One leg of a survey drone is a single straight member between two clamping sockets, leaning out 15°. Both sockets are bored 25.05 mm and pinched by a screw, and their floors are 326 mm apart. An M3 bolt crosses each socket. Measured from the lower floor, the bolts are at 6.7 and 318 mm, parallel to each other and to the skid. They keep the skid in line, so any twist between them shows.

The worst landing puts 118 N upward on the skid, 217 mm ahead of the leg. Because of the lean, it also acts about 80 mm outboard of the upper socket's mouth. Stones will knock the leg. Every gram costs flight time. We need 100 a year.

Bending governs, in two directions at once: 118 N × 217 mm = 25.6 N m fore and aft, and 118 N × 80 mm = 9.4 N m sideways, together 27 N m. A thin round tube suits a load that comes from any side, and it fills the round sockets.

I take drawn 7075, 25 mm outside with a 0.8 mm wall. Its section modulus is 357 mm³, so the stress is about 77 MPa against a yield near 500 MPa. The strength would allow less wall, but pinch screws and stones would dent it. At 0.8 mm the tube weighs about 56 g.

It is sawn to 326 mm, so that it rests on both floors. Two 3.4 mm holes go through both walls, 6.7 and 318 mm from the lower end. Both are drilled in one jig, because the angle between them sets the skid's direction.

CAD program (build123d, mm):

```python
"""Strut."""

import math
from build123d import *

M3_CLEAR = 3.4
ARM_Z = 364
TUBE_D, TUBE_WALL = 25, 0.8
PLATE_T, HUB_GAP = 2, 32
FLOOR_Z = ARM_Z - HUB_GAP / 2
BELLY_Z = FLOOR_Z - PLATE_T
SKID_Z = 12
LEG_LEAN = 15
LEG_L = (BELLY_Z - SKID_Z) / math.cos(math.radians(LEG_LEAN))
SOCKET_DEPTHS = (9, 36)
STRUT_L = 326
SOCKET_BOLT_DEPTH = 17
TEE_BOLT_Z = 17.5
TEE_FLOOR = LEG_L - SOCKET_DEPTHS[0] - STRUT_L
STRUT_HOLES = (TEE_BOLT_Z - TEE_FLOOR, STRUT_L + SOCKET_DEPTHS[0] - SOCKET_BOLT_DEPTH)
CENTRE = [(0, 0)]
ON_BASE = (Align.CENTER, Align.CENTER, Align.MIN)
ALONG_X = Plane.YZ


def boss(d, z0, z1, at=CENTRE, plane=Plane.XY, mode=Mode.ADD):
    with Locations([plane.location * Pos(x, y, z0) for x, y in at]):
        Cylinder(d / 2, z1 - z0, align=ON_BASE, mode=mode)


def bore(d, z0, z1, at=CENTRE, plane=Plane.XY):
    boss(d, z0, z1, at, plane, Mode.SUBTRACT)


def span(size):
    return -size / 2, size / 2


with BuildPart() as strut:
    boss(TUBE_D, 0, STRUT_L)
    bore(TUBE_D - 2 * TUBE_WALL, 0, STRUT_L)
    bore(M3_CLEAR, *span(TUBE_D), [(0, z) for z in STRUT_HOLES], ALONG_X)

result = strut.part
```
